We need the cross members of a machine cabinet, front and rear, top and bottom. Each fits between two 45 mm square corner posts whose facing sides are 700 mm apart, with its outer face flush with theirs.

Measure from the left post. The upper ones hold a steel deck with M8 screws at 95 and 605 mm. The lower ones hold a floor pan from below, M8 at 125 and 525 mm. The front lower one also stands on two levelling feet at 10 and 630 mm, whose plates take M8 screws at 32, 60, 652 and 680 mm. If the machine rocks on two feet, one foot carries 1,300 N.

Corner brackets with M8 screws join everything. The outer face is in plain view in a factory. One piece should serve all four places; we use 400 a year.

Four places with different screw positions call for a piece that needs no drilling. A 45 mm T-slot bar in 6063-T6 does that: M8 slot nuts go wherever a screw falls, and the same 700 mm length fits all four places. The only work is two square saw cuts and anodising.

The foot at 630 mm is the worst load. It bends the bar with 1,300 N x 630 x 70 / 700 = 82 N m. The section has about 17 cm⁴, so the stress is 82,000 x 22.5 / 170,000 = 11 MPa, which is low for this alloy. The slots set the size more than the strength does: the 10 mm mouth takes M8 nuts.

Three faces keep open slots, for deck, floor pan, feet and brackets. The outer face has a 2 mm skin over its slot, so the visible side is smooth and collects no dirt.

CAD program (build123d, mm):

```python
"""Width rail, drawn upright: z runs along it from the left post, and +y is its outer face."""

from typing import NamedTuple
from build123d import *

SIDES = (-1, 1)
CUT = Mode.SUBTRACT


class Profile(NamedTuple):
    """A T-slot extrusion, with the gusset and screws that join it."""
    size: float
    mouth: float
    lip: float
    room: float
    room_depth: float
    floor: float
    depth: float
    core: float
    gusset: str
    leg: float
    width: float
    wall: float
    web: float
    hole: float
    panel_hole: float
    panel_screw: float
    screw: tuple


def corners(a, b):
    return [(i * a / 2, j * b / 2) for i in SIDES for j in SIDES]


WIDTH = 790
BIG = Profile(45, 10, 4, 20, 8.5, 11, 13.5, 10.2, "Gusset", 42, 39, 5, 4, 25, 15, 4, (8, 16))
BAR, SKIN, VOID, VOID_AT = BIG.size, 2, 7, 16.5  # a closed slot keeps a skin; a void in each corner
OUT_X = WIDTH / 2
IN_X = OUT_X - BAR
profile = BIG
length = 2 * IN_X
closed = (0,)

half = profile.size / 2
with BuildSketch() as section:
    RectangleRounded(profile.size, profile.size, profile.size / 15)
    for turn in (0, 90, 180, 270):
        side = [(profile.mouth / 2, half - SKIN if turn in closed else half), (profile.mouth / 2, half - profile.lip), (profile.room / 2, half - profile.lip),
                (profile.room / 2, half - profile.room_depth), (profile.floor / 2, half - profile.depth)]
        Polygon(*side, *((-x, y) for x, y in side[::-1]), align=None, rotation=turn, mode=CUT)
    Circle(profile.core / 2, mode=CUT)
    if profile is BIG:
        with Locations(*corners(2 * VOID_AT, 2 * VOID_AT)):
            Rectangle(VOID, VOID, mode=CUT)
with BuildPart() as bar:
    extrude(section.sketch, length)

result = bar.part
```
